- In a pump head with two valve ports, it squeezes both rubber gaskets and feeds air to the port in use.
- Datum: midway between the ports, on the pump's axis; y points away from the valves.
- Gaskets: Presta at x = -6.5, Schrader at x = 6.5 mm; tops at y = -12.7 mm, pressed 0.2 mm at rest and 2 mm more when locked. The rams enter the gaskets' wells, which are 10 and 11 mm wide with rims at y = -11.7 mm.
- A saddle pushes at y = -2.6 mm, near x = 1.4 mm, with 220 N.
- Air arrives through a 6 mm bore at x = 9.8 mm, y = -1.7 to 1.5 mm. Above that the bore narrows to 4.9 mm and ends at y = 4.6 mm.
- Selector shuttle on the Schrader axis: 5.2 mm flange, 0.8 mm travel, 2 mm spring above. Lifted, its ring seals at y = -6.1 mm; otherwise air goes on to the Presta port. A welded plug, which is also the Schrader ram, closes the chamber below.
- The Presta valve's 5.2 mm tip needs height; the head allows y = 0.6 mm.
- 100,000 a year.

Two rams on one web press both gaskets together. The web is 6.7 mm wide and 6.6 mm high. The Presta ram is hollow, 5.5 to 5.8 mm wide and 12 mm deep, for the valve's tip.

The Schrader side is the selector's housing. Its 6.4 mm chamber ends in a 3.3 mm seat at y = -6.1 mm, and the spring stands above that. From there a 1.8 mm gallery runs across to the Presta hollow. Its outer end has to be open for the mould's side pin, so a pressed 2 mm ball shuts it.

Air enters through a nipple that slides in the head's 6 mm bore. A 4 x 1.2 O-ring rests on its shoulder at y = 0.2 mm and seals through the 2 mm of travel.

I mould it in acetal, which slides well and welds to an acetal plug. The mould opens along the ports, so no parting line crosses nipple, seat or plug bore.

The part in FreeCAD (millimetres):

```python
"""Plunger."""

import math

import FreeCAD as App
import Part
from FreeCAD import Vector

DRAFT = 0.6
CORD = 1.2
JOINT_BORE = 8.2
HEAD_L = 31
MOUTH_Y = -22
PORT_X = 6.5
DECK_Y = 5.7
PRESTA_D = 10
SCHRADER_D = 11
GASKET_L = 9
WELL_FLOOR = 0.3
GASKET_Y = MOUTH_Y + WELL_FLOOR
RAM_Y = GASKET_Y + GASKET_L - 0.2  # the gaskets press lightly even when unlocked
WEB_Y, WEB_W, PLUNGER_Y, DOME_Y = -9.2, 6.7, -2.6, 0.3
NIPPLE_X, NIPPLE_BORE, SEAL_RING, SEAL_Y = 9.8, 6, 4, 0.8
GALLERY_Y, GALLERY_D, BALL_D = -4.4, 1.8, 2
PLUG_T, PLUG_L, SEAT_D, CHAMBER_D = 1, 3.4, 3.3, 6.4
SHUTTLE_CORD = 1
SHUTTLE_T = 0.9
SHUTTLE_LIFT = 0.8
SHUTTLE_Y = RAM_Y + PLUG_L + SHUTTLE_CORD - 0.1
PRESTA_SEAT = SHUTTLE_Y + SHUTTLE_T + SHUTTLE_LIFT + SHUTTLE_CORD - 0.2
SPRING_TOP = GALLERY_Y + GALLERY_D / 2


def turned(*outline, on):
    """Revolves an outline of (place, diameter) points about the X axis of a placement."""
    points = [Vector(x, d / 2, 0) for x, d in outline]
    face = Part.Face(Part.makePolygon(points + points[:1]))
    solid = face.revolve(Vector(0, 0, 0), Vector(1, 0, 0), 360)
    solid.Placement = on
    return solid


def upright(x):
    """The placement whose X axis runs along the ports at x."""
    return App.Placement(Vector(x, 0, 0), App.Rotation(Vector(0, 0, 1), 90))


def port_room():
    """The hollow for a Presta valve's tip; the seat plug's bore, the shuttle's chamber and the Presta seat above it."""
    mouth, step = RAM_Y + PLUG_T, RAM_Y + PLUG_L - 0.2
    tip = turned((RAM_Y, 0), (RAM_Y, 5.8), (DOME_Y - 1.2, 5.5), (DOME_Y - 1.2, 0), on=upright(-PORT_X))
    chamber = turned((mouth, 0), (mouth, JOINT_BORE + 0.6), (mouth + 0.5, JOINT_BORE), (step, JOINT_BORE), (step, CHAMBER_D + 0.1),
                     (PRESTA_SEAT, CHAMBER_D), (PRESTA_SEAT, SEAT_D), (SPRING_TOP, SEAT_D), (SPRING_TOP, 0), on=upright(PORT_X))
    core = turned((WEB_Y, 0), (WEB_Y, 2.5), (PRESTA_SEAT - 0.3, 2.4), (PRESTA_SEAT - 0.3, 0), on=upright(-0.25))  # keeps the web's walls even
    return tip.multiFuse([chamber, core])


def gallery_room():
    """Leads from the Presta seat to the Presta port; a pressed ball shuts its open end."""
    return turned((-HEAD_L / 2, 0), (-HEAD_L / 2, BALL_D - 0.1), (-PORT_X, BALL_D - 0.1), (-PORT_X, GALLERY_D), (PORT_X, GALLERY_D - 0.2),
                  (PORT_X, 0), on=App.Placement(Vector(0, GALLERY_Y, 0), App.Rotation()))


shoulder, top = SEAL_Y - CORD / 2, DECK_Y - 1.8
# Presta ram, selector housing and the web between them
inset = (PLUNGER_Y - WEB_Y) * math.tan(math.radians(DRAFT))
plunger = Part.makeWedge(-PORT_X, WEB_Y, -WEB_W / 2, -WEB_W / 2 + inset, -PORT_X + inset,
                         PORT_X, PLUNGER_Y, WEB_W / 2, WEB_W / 2 - inset, PORT_X - inset)
for x, d, low, high in ((-PORT_X, PRESTA_D, RAM_Y, DOME_Y), (PORT_X, SCHRADER_D, RAM_Y + PLUG_T, PLUNGER_Y)):
    plunger = plunger.fuse(turned((low, 0), (low, d - 0.3), (WEB_Y, d - 0.2), (high, d - 0.4), (high, 0), on=upright(x)))
# Nipple that feeds the chamber; its seal lies on a shoulder, so no parting line crosses it
nipple = turned((WEB_Y, 0), (WEB_Y, NIPPLE_BORE), (shoulder, NIPPLE_BORE - 0.2), (shoulder, SEAL_RING + 0.1), (top - 0.6, SEAL_RING),
                (top, SEAL_RING - 0.6), (top, 0), on=upright(NIPPLE_X))
feed = turned((SHUTTLE_Y, 0), (SHUTTLE_Y, GALLERY_D - 0.1), (top, GALLERY_D + 0.2), (top, 0), on=upright(NIPPLE_X))

plunger = plunger.fuse(nipple).removeSplitter()
result = plunger.cut(feed).cut(port_room()).cut(gallery_room()).removeSplitter()
Part.show(result)
```
